In a dry transformer, upright ties join the upper and lower core clamps, so that lifting doesn't load the core's joints. This tie stands behind a limb. Heights are from its middle.

- Two steel pins, at 558.2 mm above and below, pass into the clamps' webs. Their shanks are 28.575 mm across. Their heads are 34.925 mm across with a 1.04 mm rim, taper at 90° to the shank, and must end flush on the core side.
- Tension between the pins: 11 kN, uneven sharing included.
- A bolt in each pin also pulls its head toward the clamp with 35 kN.
- The tie fills the 6.35 mm between the clamps' webs and the insulating boards on the core. The boards end 608.9 mm above and below; the tie must not pass them. Beside the yokes there is 155 mm of width.
- Glass bands press the tie onto the limb, whose outer sheets are 100 mm wide.
- It must connect both clamps electrically.
- Dry room, up to 40 °C; 900 a year.

This is a flat tension member that also serves as an earth conductor. I laser cut it from 6.35 S235 plate, 120 x 1,216.4, which stays just inside the ends of the boards. At 120 wide it covers the limb's 100 mm sheets, so the bands press them over their whole width.

Each pin hole is 29, countersunk at 90° to 37 from the core side. The pin's cone seats in it with the head flush, so nothing digs into the insulating board. The countersink is wider than the head and leaves a groove about 1 mm wide and deep, where a weld can be laid and dressed flush.

The section through a countersunk hole keeps about 562 mm², so 11 kN gives 20 MPa. The bolt's 35 kN on the cone's 297 mm² of projected area gives 118 MPa, half of the steel's yield. The holes stand 50 from the ends.

The plate is painted, except for the faces round the pins, which stay bare to earth the clamps.

CAD program (build123d, mm):

```python
"""Rear tie plate."""

from build123d import *

INCH = 25.4
PLATE = INCH / 4
SIDES = (-1, 1)
FLIP = Rot(180, 0, 0)
PACKETS = ((140, 170), (120, 270), (100, 352))  # strip width, stack over that step
LIMB_W, (YOKE_FACE, STACK) = PACKETS[0][0], PACKETS[-1]
TIE_W, PIN_D, PIN_HOLE = 120, 1.125 * INCH, 30
TIE_END = YOKE_FACE / 2
TIE_HOLE = 24
SUNK_HOLE = 29
SINK_D = 37
FLANGE = 2.25 * INCH
CLAMP_H = 6.25 * INCH
LOWER_Z = FLANGE + CLAMP_H / 2
UPPER_UNDERSIDE = 1175
UPPER_Z = UPPER_UNDERSIDE + CLAMP_H / 2
PIN_SPAN = UPPER_Z - LOWER_Z - (PIN_HOLE - PIN_D)  # the clamps, with their 30 mm holes, are forced apart until the pins bear


def make_tie_plate():
    with BuildPart() as plate:
        with BuildSketch():
            RectangleRounded(TIE_W, PIN_SPAN + 2 * TIE_END, PLATE)
            with GridLocations(0, PIN_SPAN, 1, 2):
                Circle(TIE_HOLE / 2, mode=Mode.SUBTRACT)
        extrude(amount=-PLATE)
    return plate.part


with BuildPart() as plate:
    add(make_tie_plate())
    with Locations([Pos(0, s * PIN_SPAN / 2, -PLATE) * FLIP for s in SIDES]):
        CounterSinkHole(SUNK_HOLE / 2, SINK_D / 2, counter_sink_angle=90)

result = plate.part
```
